We need 4,800 a year of a side piece for the forks that hold a pipe stand's rocking feet. Two of them straddle each foot.

Measure from the foot's hinge, an M16 bolt. Toward the post, a 63.5 mm square tube ends 52 mm from the bolt, centred on its height; your part lies against the tube's side and hangs out past its end. Outward, a bar 6 mm thick and 30 mm high ties the two sides together, with its outer face at 60 mm and its lower edge 31.75 mm below the bolt.

The foot's pad is 124 mm square and centred under the bolt, its top 44.75 mm down. It must be able to rock 11° either way on rough floors.

The worst foot load is 5.8 kN upward, so 2.9 kN for each side.

The plate is a short cantilever from the tube's end. In 6 mm S235 at the tube's height, 2.9 kN × 52 mm / 4,032 mm³ gives 37 MPa, and the bolt bears on its hole with 2.9 kN / (16 × 6) = 30 MPa. Mild steel is ample, and a flat outline with its hole comes off the laser in one cut.

It runs 100 mm back from the bolt, which puts 48 mm of it on the tube for welding, and 60 mm forward to cover the end of the tie bar. The lower edge is straight and level with the tube's underside, 13 mm above the pad, so the foot can rock its 11°.

The foot pushes upward, so the metal is above the 16.5 mm hole: the edge rises in a round crown to 50 mm, leaving about 42 mm over the hole. A 20 mm radius blends the crown into the straight back.

CAD program (OpenSCAD, mm):

```openscad
// Fork cheek.

$fn = 192;

PLATE = 6;
FOOT_TUBE = 63.5;
FORK_BACK = 100;
FORK_NOSE = 60;
FORK_CROWN = 50;
FORK_NECK = 42;
FORK_BLEND = 20;
FOOT_HOLE = 16.5;

eps = 0.01;
half = FOOT_TUBE / 2;

// Crown arc through the nose, the crown and the neck
drop = FORK_CROWN - FORK_NOSE - half;
crown_x = (pow(FORK_NOSE, 2) - pow(FORK_NECK, 2) - pow(drop, 2))
    / (2 * (FORK_NOSE + FORK_NECK + drop));
crown_y = crown_x + FORK_CROWN - FORK_NOSE;
crown_r = norm([crown_x, FORK_CROWN - crown_y]);

// Blend arc, tangent to the top edge and to the crown arc
blend_y = half + FORK_BLEND;
blend_x = crown_x - sqrt(pow(crown_r + FORK_BLEND, 2) - pow(blend_y - crown_y, 2));

nose_angle = atan2(FORK_CROWN - FORK_NOSE - crown_y, FORK_NOSE - crown_x);
neck_angle = atan2(blend_y - crown_y, blend_x - crown_x);

function arc(c, r, from, to) =
    let (n = ceil($fn * abs(to - from) / 360))
    [for (i = [0:n]) let (a = from + (to - from) * i / n) c + r * [cos(a), sin(a)]];

module outline() {
    polygon(concat(
        [[-FORK_BACK, half], [-FORK_BACK, -half], [FORK_NOSE, -half]],
        arc([crown_x, crown_y], crown_r, nose_angle, neck_angle),
        arc([blend_x, blend_y], FORK_BLEND, neck_angle + 180, 270)
    ));
}

module cheek() {
    difference() {
        linear_extrude(height = PLATE, center = true)
            outline();
        cylinder(d = FOOT_HOLE, h = PLATE + 2 * eps, center = true);
    }
}

cheek();
```
